Air opens this piston and springs close it; it works two locking slides in a robot coupling. Positions are for the locked state, x from the joint plane toward the robot, (y, z) from the centre.

- Chamber 121 × 42, corners R11.5. Floor at x = 36.8, but 33 beyond |y| = 18.2. Cover at 55.
- Travel: 5.2 back, stopping on the cover; 3.5 forward, stopping on the deeper floors, which are recessed 1.2 beside the windows.
- Slides: 22 mm bolts along y at x = 20.5. Rollers, 10 mm across and 22.2 long, stand upright on 8 × 36 pins at x = 23.3, y = ±41. Windows there are 15 wide, 41.5 high, from x = 13.5.
- Eight springs, 16.5 across, front ends at x = 38, at (±30.5, ±9) and (±49.5, ±9).
- Guide posts, 6.91 mm, at (±40, 0), from the cover to x = 34. Each carries a seal at x = 44, which runs in the piston's hole.
- Magnets 6 × 3 on top at x = 31.5, y = ±40.

Air pushes with 2.9 kN either way. Each roller returns 3.8 kN outward. 500 a year.

The rollers' outward thrusts are equal and opposite, so the piston itself can carry them and the guides stay unloaded. That needs steel. I mill it from tempered 42CrMo4, which needs no hardening afterwards that would distort the forks.

A 9.3 mm web spans the chamber with 0.1 mm of play a side and a groove for a 2 mm seal. Two lobes stand 4 mm further forward and give depth for the 17 mm spring pockets. They also stop on the deeper floors.

Each roller runs between two forks, 12 × 6.7 mm, with 22.6 mm between them. Bending at their roots is 3,800 × 13.2 / 322 = 156 MPa, and radii of 4 mm ease the corner; the floors' recesses take them at full forward travel. The fork tips, at x = 17.5, still clear the windows' floor by 0.5 mm at full forward travel.

The pin holes are 7.98 mm, so the pins hold by their press. Shallow 6.1 mm pockets on the upper forks locate the magnets.

CAD program (build123d, mm):

```python
"""Piston."""

from math import radians, tan
from build123d import *

SIDES = (-1, 1)
QUARTERS = [(s, t) for s in SIDES for t in SIDES]
LEAD = 0.5  # lead-in chamfer of the rear rim and the guide posts' holes
EDGE = 0.3  # lead-in chamfer of small holes
DRILL_POINT = 140
COVER_X = 55
ROOT_R = 0.5
DOWEL_GRIP = 0.02  # holes that hold dowels are reamed this much under
CAM_X = 23.3
CAM_Y = 41
CAM_PIN_D = 8
CAM_PIN_L = 36
STROKE, SPARE_STROKE = 5.2, 3.5
CHAMBER_L, CHAMBER_H, CHAMBER_R, CHAMBER_X = 121, 42, 11.5, 36.8
LOBE_Y, LOBE_R, LOBE_FLOOR_X, LOBE_GAP, WEB_GAP = 18.2, 7.2, 33, 2.1, 0.2
PISTON_PLAY, PISTON_ROOT_R = 0.1, 3
PISTON_FRONT, RIM_X, PISTON_REAR = LOBE_FLOOR_X + SPARE_STROKE, CHAMBER_X + SPARE_STROKE + WEB_GAP, COVER_X - STROKE
FORK_W, FORK_GAP, FORK_X, FORK_R, FORK_ROOT_R = 12, 22.6, 17.5, 2, 4
PISTON_GLAND = 1.65
PISTON_GROOVE_W = 2.7
PISTON_GROOVE_X = 42.5
SPRING_Y, SPRING_Z, SPRING_POCKET_D = (30.5, 49.5), 9, 17
SPRING_FROM = 38
POST_D = 7
MAGNET_X = 31.5
MAGNET_Y = 40
MAGNET_POCKET_D, MAGNET_POCKET = 6.1, 0.8
SPRINGS = [(s * y, t * SPRING_Z) for s in SIDES for y in SPRING_Y for t in SIDES]
POSTS = [(s * sum(SPRING_Y) / 2, 0) for s in SIDES]
MAGNETS = [(MAGNET_X, s * MAGNET_Y) for s in SIDES]


def rectangle(length, height, radius, u=0, v=0):
    return [(u + s * length / 2, v + t * height / 2, radius) for s, t in ((1, -1), (1, 1), (-1, 1), (-1, -1))]


def chamber_outline(grow=0):
    return rectangle(CHAMBER_L + 2 * grow, CHAMBER_H + 2 * grow, CHAMBER_R + grow)


def lobe_outline(side, play=0, gap=0, inner_r=LOBE_R):
    inner, outer, z, outer_r = LOBE_Y + gap, CHAMBER_L / 2 - play, CHAMBER_H / 2 - play, CHAMBER_R - play
    return [(side * outer, -z, outer_r), (side * outer, z, outer_r), (side * inner, z, inner_r), (side * inner, -z, inner_r)]


def piston_lobe_outline(side):
    return lobe_outline(side, PISTON_PLAY, LOBE_GAP, CHAMBER_R)


def fork_outline(s, t):
    return rectangle(FORK_W, (CAM_PIN_L - FORK_GAP) / 2, FORK_R, s * CAM_Y, t * (CAM_PIN_L + FORK_GAP) / 4)


def outline(corners, plane=Plane.XY):
    """The face inside these corners, each rounded with its radius."""
    if sum(a[0] * b[1] - a[1] * b[0] for a, b in zip(corners, corners[1:] + corners[:1])) < 0:
        corners = corners[::-1]
    with BuildSketch(plane) as sketch:
        with BuildLine():
            Polyline([c[:2] for c in corners], close=True)
        make_face()
        for u, v, *radius in corners:
            if radius and radius[0]:
                fillet(sketch.vertices().sort_by_distance((u, v, 0))[0], radius[0])
    return sketch.sketch


def across(x):
    """The plane at x, square to the x axis, in which u is y and v is z."""
    return Plane.YZ.offset(x)


def turned(profile):
    """The solid that a profile of (radius, z) sweeps about z."""
    with BuildPart() as part:
        revolve(outline(profile, Plane.XZ), Axis.Z)
    return part.part


def point_length(d):
    return d / 2 / tan(radians(DRILL_POINT / 2))


def hole(*steps, lead=0, point=False):
    """A stepped hole down from z = 0: (diameter, depth) for each step, a lead-in at its mouth, and a flat or drilled bottom."""
    profile, z = [(0, 0), (steps[0][0] / 2 + lead, 0)][:2 if lead else 1], -lead
    for d, depth in steps:
        profile += [(d / 2, z), (d / 2, -depth)]
        z = -depth
    return turned(profile + [(0, z - point * point_length(steps[-1][0]))])


def cut(tool, mouths, out):
    """Cuts the hole at each of these places, with its mouth looking out that way."""
    with Locations([Plane(mouth, z_dir=out) for mouth in mouths]):
        add(tool, mode=Mode.SUBTRACT)


def roots(part, x):
    """The edges round whatever stands on the part's faces at x."""
    floors = part.faces().filter_by(Axis.X).filter_by_position(Axis.X, x, x)
    return [edge for floor in floors for wire in floor.inner_wires() for edge in wire.edges()]


def on_x(x, places):
    return [(x, y, z) for y, z in places]


def on_z(z, places):
    return [(x, y, z) for x, y in places]


REAR = (1, 0, 0)
UP = (0, 0, 1)

with BuildPart() as piston:
    # Lobes and forks with round roots, on a web that is then cut to the rim
    extrude(outline(chamber_outline(2 * PISTON_ROOT_R), across(RIM_X)), PISTON_REAR - RIM_X, dir=REAR)
    for s in SIDES:
        extrude(outline(piston_lobe_outline(s), across(PISTON_FRONT)), RIM_X - PISTON_FRONT, dir=REAR)
    fillet(roots(piston, RIM_X), PISTON_ROOT_R)
    for s in SIDES:  # the forks' roots run out over the rim
        extrude(outline(rectangle(FORK_W + FORK_ROOT_R, CHAMBER_H + FORK_ROOT_R, 0, s * CAM_Y), across(PISTON_FRONT)), RIM_X - PISTON_FRONT, dir=REAR)
    for s, t in QUARTERS:
        extrude(outline(fork_outline(s, t), across(FORK_X)), PISTON_FRONT - FORK_X, dir=REAR)
    fillet(roots(piston, PISTON_FRONT), FORK_ROOT_R)
    extrude(outline(chamber_outline(-PISTON_PLAY), across(FORK_X)), PISTON_REAR - FORK_X, dir=REAR, mode=Mode.INTERSECT)
    chamfer(piston.edges().group_by(Axis.X)[-1], LEAD)
    with BuildSketch(across(PISTON_GROOVE_X)):
        add(outline(chamber_outline()))
        add(outline(chamber_outline(-PISTON_GLAND)), mode=Mode.SUBTRACT)
    extrude(amount=PISTON_GROOVE_W, mode=Mode.SUBTRACT)
    r, depth = SPRING_POCKET_D / 2, PISTON_REAR - SPRING_FROM
    cut(turned([(0, 0), (r, 0), (r, -depth, ROOT_R), (0, -depth)]), on_x(PISTON_REAR, SPRINGS), REAR)
    cut(hole((POST_D, PISTON_REAR - PISTON_FRONT), lead=LEAD), on_x(PISTON_REAR, POSTS), REAR)
    cut(hole((CAM_PIN_D - DOWEL_GRIP, CAM_PIN_L), lead=EDGE), [(CAM_X, s * CAM_Y, CAM_PIN_L / 2) for s in SIDES], UP)
    cut(hole((MAGNET_POCKET_D, FORK_ROOT_R + MAGNET_POCKET)), on_z(CAM_PIN_L / 2 + FORK_ROOT_R, MAGNETS), UP)

result = piston.part
```
